- Joins boom, tailplane and fin at the left rear corner of a drone; the tail is taken off for transport.
- Datum: the boom's axis at its rear end. Sizes are forward, inboard or up from there.
- Boom: tube 17.92 outside, 17 inside, with a 3.4 mm cross hole 59 forward.
- Tailplane: foam with a round nose, 9 thick but thinning from 61 forward to 6.4 at 18 forward, underside 6 below the axis. Its end lies 12 inboard and reaches from 18 to 106 forward. M3 screws with 6 mm spacers pass through it 20 and 68 inboard, 29 and 79 forward.
- Fin: 6 thick, leaning outboard 7°, foot 12 up, on a 3 mm rod 49 forward. Round the rod the foot has a notch, 14.3 wide and reaching 31 up.
- A clamping collar, 10 wide with a 21.2 bore, goes on the front end.
- A side gust pushes the fin with 6.4 N, 128 up.
- 20 a year.

Three pieces meet here at odd angles, in small numbers, so one printed PA12 piece does it all.

The sleeve is 21 mm outside and drilled to 18.1 after printing, since a printed bore is too rough for a sliding fit. A lip with a 16 mm hole stops the boom. An M3 insert in a side boss takes a screw whose tip stands in the boom's cross hole. The front end is slit for 18 mm, so the collar can close it on the tube.

The tailplane slides 62 mm into a pocket with 1 mm walls. Holes for the spacers let the screws clamp without crushing foam.

The fin stands between two cheeks, 66 long and reaching 31 up. Between them a boss holds its rod over 19 mm. The gust makes 6.4 × 106 = 680 N mm about the boss's middle, and 6 × 680/(3 × 19²) gives about 4 MPa of bearing pressure, low for this nylon.

CAD program (CadQuery, mm):

```python
"""Left tail socket. The origin lies on the boom's axis, 871 ahead of the boom's rear end; in the result x points inboard, y forward and z up."""

import cadquery as cq

BOOM_X, BOOM_Z = 345, 160
PLAY = 0.2  # in routed grooves and pockets
SEAT = 0.15  # on each side of what goes into a printed or laser-cut seat
CORNER = 3  # inside corners of routed pockets
M3_CLEAR = 3.4
INSERT_D, INSERT_L = 4, 5  # heat-set insert M3
SPACER_D = 6
TAIL_END = -871
STAB_Z, STAB_T, STAB_LE, STAB_CREST, TAIL_TE, TAIL_TE_T = 154, 9, -765, -810, -922, 2.2
STAB_HALF, TENON_X, TENON_REAR = 333, 268, -853
TAIL_SCREW_AT = [(x, y) for x in (325, 277) for y in (-792, -842)]
SOCKET_WALL, SLEEVE_D, SLEEVE_FRONT, SLIT = 1.0, 21, -745, 1.8
COLLAR_L = 10
SLEEVE_BORE = 18.1
STOP_BORE, STOP_L = 16, 2  # the lip that the boom's end meets
KEEPER_Y, KEEPER_BOSS_D, KEEPER_SEAT = -812, 8, 15  # a screw whose tip stands in a hole of the boom
FIN_CANT, FIN_ROOT, FIN_CORE_T, FIN_SKIN_T = 7, 12, 3, 1.5
FIN_OUTLINE = [(-758, FIN_ROOT), (-757, 62), (-792, 272), (-874, 272), (-927, 37), (-872, FIN_ROOT)]  # y, height over the boom's axis
FIN_ROD_Y = -822
FIN_ROD_D = 3
FIN_BOSS_L = 14  # between the cheeks, round the rod
CHEEK_L, CHEEK_H = 66, 31


def station(y):
    """A workplane with x and z; it extrudes aft."""
    return cq.Workplane("XZ", origin=(0, y, 0))


TAIL_SLOPE = (STAB_T - TAIL_TE_T) / (STAB_CREST - TAIL_TE)


def tail_top(y):
    return min(STAB_T, TAIL_TE_T + TAIL_SLOPE * (y - TAIL_TE))


FIN_PLANE = cq.Plane.named("YZ").rotated((FIN_CANT, 0, 0))


def make_right_tail_socket():
    """Sleeve on the boom, with a pocket for the stabilizer, and for the fin two cheeks and a boss: its rod bears there with 4 MPa in a side gust."""
    floor, fin_t = STAB_Z - BOOM_Z, FIN_CORE_T + 2 * FIN_SKIN_T + PLAY
    mouth, chord = TENON_X + CORNER - BOOM_X, STAB_LE - TENON_REAR

    sleeve = station(SLEEVE_FRONT).circle(SLEEVE_D / 2).extrude(SLEEVE_FRONT - TAIL_END + STOP_L)
    keeper_boss = cq.Workplane("YZ", origin=(0, KEEPER_Y, 0)).circle(KEEPER_BOSS_D / 2).extrude(KEEPER_SEAT)
    pocket = (
        cq.Workplane("YZ", origin=(mouth, TENON_REAR + chord / 2, floor + STAB_T / 2))
        .rect(chord + 2 * (SOCKET_WALL + SEAT), STAB_T + 2 * (SOCKET_WALL + SEAT))
        .extrude(-mouth)
        .edges("|X and >Y")
        .fillet(STAB_T / 2)
    )
    cheeks = (
        cq.Workplane(FIN_PLANE)
        .center(FIN_ROD_Y, CHEEK_H / 2)
        .placeSketch(cq.Sketch().rect(CHEEK_L, CHEEK_H).vertices().fillet(4))
        .extrude(fin_t / 2 + SOCKET_WALL + 0.4, both=True)
    )
    socket = sleeve.union(keeper_boss).union(pocket).union(cheeks)

    fin_boss = (
        cq.Workplane(FIN_PLANE)
        .center(FIN_ROD_Y, 0)
        .rect(FIN_BOSS_L, 2 * CHEEK_H + 2)
        .extrude(fin_t, both=True)
    )
    fin = cq.Workplane(FIN_PLANE).polyline(FIN_OUTLINE).close().extrude(fin_t / 2, both=True).cut(fin_boss)
    rod_top = (
        cq.Workplane("XY")
        .transformed(rotate=(0, FIN_CANT, 0))
        .transformed(offset=(0, FIN_ROD_Y, CHEEK_H))
    )
    socket = (
        socket.cut(fin)
        .copyWorkplane(rod_top)
        .cskHole(FIN_ROD_D + 0.2, FIN_ROD_D + 1.2, 90, depth=CHEEK_H - FIN_ROOT)
    )

    nose = STAB_LE - STAB_T / 2
    stab = (
        cq.Workplane("YZ", origin=(mouth, 0, floor))
        .moveTo(nose, 0)
        .threePointArc((STAB_LE, STAB_T / 2), (nose, STAB_T))
        .lineTo(STAB_CREST, STAB_T)
        .lineTo(TENON_REAR, tail_top(TENON_REAR))
        .lineTo(TENON_REAR, 0)
        .close()
        .offset2D(SEAT, "intersection")
        .extrude(STAB_HALF - TENON_X - CORNER)
    )
    socket = socket.cut(stab)

    socket = socket.cut(station(0).circle(STOP_BORE / 2).extrude(1000, both=True))
    # drilled out after printing
    socket = socket.cut(station(SLEEVE_FRONT).circle(SLEEVE_BORE / 2).extrude(SLEEVE_FRONT - TAIL_END))
    # the drill's point
    drill_point = cq.Solid.makeCone(
        SLEEVE_BORE / 2, 0, 0.3 * SLEEVE_BORE, cq.Vector(0, TAIL_END, 0), cq.Vector(0, -1, 0)
    )
    socket = socket.cut(cq.Workplane(obj=drill_point))

    socket = (
        socket.copyWorkplane(cq.Workplane("YZ", origin=(KEEPER_SEAT, KEEPER_Y, 0)))
        .cboreHole(M3_CLEAR, INSERT_D, INSERT_L, depth=KEEPER_SEAT)
    )
    socket = socket.edges(">Y").chamfer(0.4)

    # slit under the collar
    slit = cq.Workplane("XY", origin=(0, SLEEVE_FRONT, 0)).box(SLIT, 3.6 * COLLAR_L, 2 * SLEEVE_D)
    # a spacer pins the foam and takes the screw's force
    screws = (
        cq.Workplane("XY", origin=(-BOOM_X, 0, floor))
        .pushPoints(TAIL_SCREW_AT)
        .circle(M3_CLEAR / 2)
        .extrude(-STAB_T)
        .pushPoints(TAIL_SCREW_AT)
        .circle(SPACER_D / 2 + 2 * SEAT)
        .extrude(2 * STAB_T)
    )
    return socket.cut(slit).cut(screws)


result = make_right_tail_socket().mirror("YZ")
```
